Three gas valves ride on a cutting robot's arm and need a housing that keeps out dust and splashes to IP54. It stands between the straps of a cradle, 260 mm apart in x and 230 mm in y, whose inside bends have a 4 mm radius. From the centre of the underside, M5 strap screws arrive 148 mm up: at y = 0 on both ends, at x = ±105 mm on the +y side and at x = 105 mm on the -y side. Four M6 screws pass the floor at x = 67 and 107, y = 25 and -70 mm, and two M5 at x = -15, y = ±68 mm. The valve block is 72 x 120 mm and 94 mm high. Grommets for 11, 11 and 26 mm holes sit in the +y side at x = -44, -26 and 3 mm, 41 mm up. A flat tapped rim, 256.8 x 226.8 x 3 mm, goes flush into the open top. We need 150 a year.

A tub with one open side needs only one large seal, at its lid. It is laser-cut as a cross from 1.5 mm DC01, which bends and welds well; four walls are folded up and the corners welded shut. Powder coating follows the welding, so the seams are covered too.

The outside is 260 x 230 mm, to fill the cradle. Bends with a 2.5 mm inside radius come out at 4 mm outside and lie snugly in the straps' bends. Inside, 257 x 227 mm takes the rim with 0.1 mm all round for its weld.

The walls are 170 mm high. This leaves about 74 mm over the valves for tubes and leads, and puts the strap screws 22 mm below the edge, clear of the rim. The sheet is too thin to tap, so five 6.4 mm holes in the walls take clinch nuts.

The part in build123d (millimetres):

```python
"""Valve box. The centre of its underside is at x = 0, y = 0, z = 242."""

import math
from functools import cache
from build123d import *

ELBOW_OFFSET = 160
CLEAR = {3: 3.4, 4: 4.5, 5: 5.5, 6: 6.6, 8: 9, 10: 11, 16: 18}
GEARBOX_BACK = 10
GEARBOX = [(7, 85, 235, -88, 73, 16), (70, 85, 235, -88, 73, 18), (130, 85, 235, -88, 73, 32), (165, 86, 234, -85, 73, 52), (186, 88, 232, -73, 72, 66)]
CRADLE_Z = 238
CRADLE_THICK = 4
STRAP_HIGH = 166
STRAP_HOLE = 14
CRADLE_SPAN = 95  # between the M6 floor screws, in y
BOX_AT, BOX_X, BOX_Y, BOX_HIGH, BOX_THICK = (-35, 15, 0), 260, 230, 170, 1.5  # cradle and box are drawn about BOX_AT
SEAM = 0.1
VALVES = (120, 56, 64, 136)  # long, wide, high, screws apart
WAYS = {"+X": Vector(1, 0, 0), "-X": Vector(-1, 0, 0), "+Y": Vector(0, 1, 0), "-Y": Vector(0, -1, 0), "+Z": Vector(0, 0, 1), "-Z": Vector(0, 0, -1)}
ORIGIN = (0, 0, 0)


def towards(way):
    return WAYS[way] if isinstance(way, str) else Vector(way).normalized()


def facing(way, at=ORIGIN):
    """The plane through a point that looks along way."""
    normal = towards(way)
    return Plane(at, x_dir=(0, 1, 0) if abs(normal.X) > 0.01 else (1, 0, 0), z_dir=normal)


def shifted(spots, way, by):
    return [Vector(p) + towards(way) * by for p in spots]


def outline(points):
    """A face through (u, v) corners; a third number rounds that corner."""
    corners, ends = [Vector(*p[:2]) for p in points], []
    for k, (point, corner) in enumerate(zip(points, corners)):
        if len(point) == 2 or not point[2]:
            ends.append((corner,))
            continue
        a, b = (corners[k - 1] - corner).normalized(), (corners[(k + 1) % len(corners)] - corner).normalized()
        half = math.radians(a.get_angle(b)) / 2
        leg, bulge = point[2] / math.tan(half), point[2] / math.sin(half) - point[2]
        ends.append((corner + a * leg, corner + (a + b).normalized() * bulge, corner + b * leg))
    edges = []
    for this, following in zip(ends, ends[1:] + ends[:1]):
        if len(this) == 3:
            edges.append(Edge.make_three_point_arc(*this))
        if (following[0] - this[-1]).length > 1e-6:
            edges.append(Edge.make_line(this[-1], following[0]))
    return Face(Wire(edges))


def oblong(u0, u1, v0, v1, r=0):
    return outline([(u0, v0, r), (u1, v0, r), (u1, v1, r), (u0, v1, r)])


def centred(wide, high, r=0):
    return oblong(-wide / 2, wide / 2, -high / 2, high / 2, r)


def prism(plane, face, low, high):
    return Solid.extrude(plane.offset(low) * face, plane.z_dir * (high - low))


def rod(way, at, d, low, high):
    return Solid.make_cylinder(d / 2, high - low, facing(way, at).offset(low))


def remove(*solids):
    add(list(solids), mode=Mode.SUBTRACT)


def holes(way, mouths, d, deep):
    """Plain holes of bought and laser-cut pieces."""
    remove(*[rod(way, p, d, -deep, 0) for p in mouths])


X, Y, Z = WAYS["+X"], WAYS["+Y"], WAYS["+Z"]
BACK_FACE = Vector(GEARBOX_BACK, sum(GEARBOX[0][3:5]) / 2, ELBOW_OFFSET)
CRADLE_SPOTS = [Vector(x, BACK_FACE.Y + j * CRADLE_SPAN / 2, CRADLE_Z) for x in (32, 72) for j in (-1, 1)]
BOX_Z = (CRADLE_Z + CRADLE_THICK, CRADLE_Z + CRADLE_THICK + BOX_HIGH)
VALVE_SPOTS = [Vector(-15, j * VALVES[3] / 2, BOX_Z[0] + BOX_THICK) for j in (-1, 1)]
STRAPS = [("+X", 0), ("-X", 0), ("+Y", -105), ("+Y", 105), ("-Y", 105)]  # the side of the box, and the place along it
STRAP_SPOTS = [(way, towards(way) * (BOX_X if "X" in way else BOX_Y) / 2 + (Y if "X" in way else X) * place + Z * (CRADLE_Z + STRAP_HIGH - STRAP_HOLE)) for way, place in STRAPS]
BOX_PORTS = [(Vector(x, BOX_Y / 2, CRADLE_Z + 45), d) for x, d in ((-44, 11), (-26, 11), (3, 26))]  # plasma gas, shield gas, supply
BOX_INSIDE = [side - 2 * BOX_THICK for side in (BOX_X, BOX_Y)]


def bent_leg(way, along, wide, start, out, z0, z1, thick, radius):
    """A leg of sheet that runs out along way from start, and bends up from the face z0 to end at z1; its outside stands at out."""
    section = outline([(start, z0), (out, z0, radius + thick), (out, z1), (out - thick, z1), (out - thick, z0 + thick, radius), (start, z0 + thick)])
    plane = Plane((Y if "X" in way else X) * along, x_dir=towards(way), z_dir=towards(way).cross(Z))
    return prism(plane, section, -wide / 2, wide / 2)


BOX_HALF = {"X": BOX_X / 2, "Y": BOX_Y / 2}
BOX_BEND = CRADLE_THICK - BOX_THICK
CLINCH_HOLE = 6.4
CRADLE_HOLES = [*[(p - BOX_AT, CLEAR[6]) for p in CRADLE_SPOTS], *[(p, CLINCH_HOLE) for p in VALVE_SPOTS]]
BOX_FLOOR_HOLES = [*CRADLE_HOLES[:len(CRADLE_SPOTS)], *[(p, CLEAR[5]) for p in VALVE_SPOTS]]
BOX_FLOOR = [side - 2 * BOX_BEND for side in BOX_INSIDE]


@cache
def make_valve_box():
    with BuildPart() as box:
        extrude(Plane.XY.offset(BOX_Z[0]) * centred(*BOX_FLOOR), BOX_THICK, dir=Z)
        for way, k in (("+X", 1), ("-X", 1), ("+Y", 0), ("-Y", 0)):  # the corners and their reliefs are welded shut; the beads are left off
            half, reach = BOX_INSIDE[k] / 2 - SEAM, BOX_HALF[way[1]]
            add(bent_leg(way, 0, BOX_FLOOR[k], 60, reach, *BOX_Z, BOX_THICK, BOX_BEND))
            add(prism(Plane(ORIGIN, x_dir=Z.cross(towards(way)), z_dir=towards(way)), oblong(-half, half, BOX_Z[0] + CRADLE_THICK + BOX_THICK, BOX_Z[1]), reach - BOX_THICK, reach))
        for spot, d in BOX_FLOOR_HOLES:
            holes("+Z", [spot + Z * 10], d, 15)
        for way, spot in STRAP_SPOTS:
            holes(way, shifted([spot], way, 1), CLINCH_HOLE, 4)
        for spot, d in BOX_PORTS:
            holes("+Y", [spot + Y], d, 4)
    return box.part


result = make_valve_box()
```
